- A mask aligner's table top floats on air isolators over four legs. At each leg, one guard keeps the top from sliding off outward (forward or rearward) and from being lifted away.
- Datum: leg axis and floor. The top's rubber edge, 6 mm wide, ends 45 mm outward of the axis; its underside is 722 mm high and its upper face 752 mm. Leave it at least 8 mm free outward and 2 mm upward.
- Seat: a steel plate on the leg, 112 mm wide, 5 mm thick, 686 to 739 mm high, its outer face 55 mm outward. Two screw heads, 17.5 mm wide and 60 mm apart, sit at 700 mm height and must stay reachable.
- Above hangs the machine's base, underside at 766 mm, 6 mm lower without air. Its feet begin at least 5 mm inward of the axis and travel with the top.
- Load: an isolator lifts 150 kg and carries 55 kg. A stuck valve leaves 95 kg, or 930 N, upward.
- Indoor laboratory; 160 a year.

The guard has to reach over the top's edge without touching it in normal use, so it is an angle: an upright outside the edge and a lip above it. Laser-cut S235, 3 mm thick and bent once, gives that shape and welds to the steel plate.

- The upright stands 10 mm outside the edge, the lip 3 mm above the top.
- A plate up to 739 mm rises past the top's underside and stops it after 5 mm, before the upright does and 3 mm short of the 8 mm asked. Before any guards are made, the plate must therefore end 25 mm lower, at 714 mm, which is 2 mm below the top with the air off; its designer is asked for this. The top then has its full 10 mm, which the sums below use.
- The lip's upper face is at 758 mm. With the air off, the base sinks to 760 mm and still clears it by 2 mm.
- The lip covers 39 mm of the top and ends 11 mm from the nearest foot, so 1 mm remains when the top has slid its full 10 mm.
- The upright reaches down to the plate's lower edge at 686 mm, as one that ended above the screw heads, at 710 mm, would overlap the shorter plate by only 4 mm. Now it overlaps by 28 mm, and two 20 mm holes leave the screw heads within reach. The weld runs along the sides and the lower edge only: a bead on the plate's upper edge would fill the 2 mm under the top.
- Worst lever, with the top slid away, is 27.5 mm: 930 × 27.5 / (112 × 3² / 6) = 152 MPa, below the steel's 235 MPa. The holes lie below the plate's upper edge, where the plate shares the load.

The 112 mm width matches the plate. Powder coating keeps off rust.

The model, in OpenSCAD:

```openscad
// Corner guard.

$fn = 96;

TABLE_HEIGHT = 752;
GUARD_WIDTH = 112;
GUARD_TOP = TABLE_HEIGHT + 6;

guard_back = -58;
guard_front = -6;
guard_bottom = 686;  // level with the plate's lower edge
t = 3;  // sheet thickness
r = 4;  // inside bend radius
screw_height = 700;
screw_pitch = 60;
head_hole = 20;  // for screw heads of 17.5

// A rectangle to the right of and below the origin, its top left corner rounded.
module rounded_corner(size, r) {
    hull() {
        translate([r, -r]) circle(r);
        translate([r, -size.y]) square([size.x - r, size.y]);
        translate([0, -size.y]) square([size.x, size.y - r]);
    }
}

// Bent sheet of thickness t and inside radius r, its outer corner at the origin.
module folded(size, t, r) {
    difference() {
        rounded_corner(size, r + t);
        translate([t, -t]) rounded_corner(size, r);
    }
}

difference() {
    // The section lies in (y, z) and runs along x.
    rotate([90, 0, 90])
        linear_extrude(GUARD_WIDTH, center = true)
            translate([guard_back, GUARD_TOP])
                folded([guard_front - guard_back, GUARD_TOP - guard_bottom], t, r);

    // The heads of the plate's screws stand in these holes.
    for (x = [-screw_pitch / 2, screw_pitch / 2])
        translate([x, guard_back - 1, screw_height])
            rotate([-90, 0, 0])
                cylinder(d = head_hole, h = t + 2);
}
```
